Two of the three current transformers in a 12 kV breaker, 600/5 A at 50 Hz, feed overcurrent releases that must trip without any supply, and each of the three needs a magnetic core, 4,500 a year. One conductor through the middle is the primary, and 120 turns of enamelled wire are wound directly on the core; the secondary must reach 26 V before the core saturates. Measured from the ring's axis and its lower face, the finished transformer may fill a diameter of 120 mm and a height of 56 mm round a clear window of 68 mm, and winding and resin together take 6 mm of that on every face of the core.

Voltage before saturation depends on the core's section, so the core fills all the room that winding and resin leave: 80 mm bore, 108 mm outside, 44 mm high. Its section is 14 × 44 = 616 mm².

With 95 % of that as steel and 1.7 T, the secondary reaches 4.44 × 50 Hz × 120 × 585 mm² × 1.7 T, about 26.5 V, just over the 26 V asked. There is little to spare, so the steel matters. Grain-oriented strip is wound into a ring, which keeps the flux along the rolling direction all the way round, where this steel carries it best, and leaves no cut joint as an air gap. Thin strip also holds down eddy currents.

The wound ring has sharp edges, and wire is pulled tight over them 120 times. A coat of epoxy powder, 0.12 mm thick, keeps the strip's edges off the wire's enamel. The drawn sizes are those of the bare steel, and the coat takes its 0.12 mm from the 3 mm allowed for the winding. Inside the drawn sizes it would cut the section to 13.76 × 43.76 mm and the voltage to 25.9 V, which is too little.

CAD program (build123d, mm):

```python
"""CT core."""

from build123d import *

CT_BORE = 68
CT_D = 120
CT_H = 56
CT_COVER, CT_BUILD = 3, 3  # resin over the winding, winding over the core


def outline(points, plane=Plane.XY):
    """A closed outline through (u, v) or (u, v, corner radius)."""
    with BuildSketch(plane) as sketch:
        with BuildLine():
            Polyline(*[p[:2] for p in points], close=True)
        make_face()
        for u, v, radius in (p for p in points if len(p) == 3):
            fillet(sketch.vertices().sort_by_distance((u, v, 0))[0], radius)
    return sketch.sketch


def turned(points):
    with BuildPart() as part:
        revolve(outline(points, Plane.XZ), Axis.Z)
    return part.part


inset = CT_COVER + CT_BUILD

bore, rim = CT_BORE / 2 + inset, CT_D / 2 - inset

result = turned([(bore, inset), (rim, inset), (rim, CT_H - inset), (bore, CT_H - inset)])
```
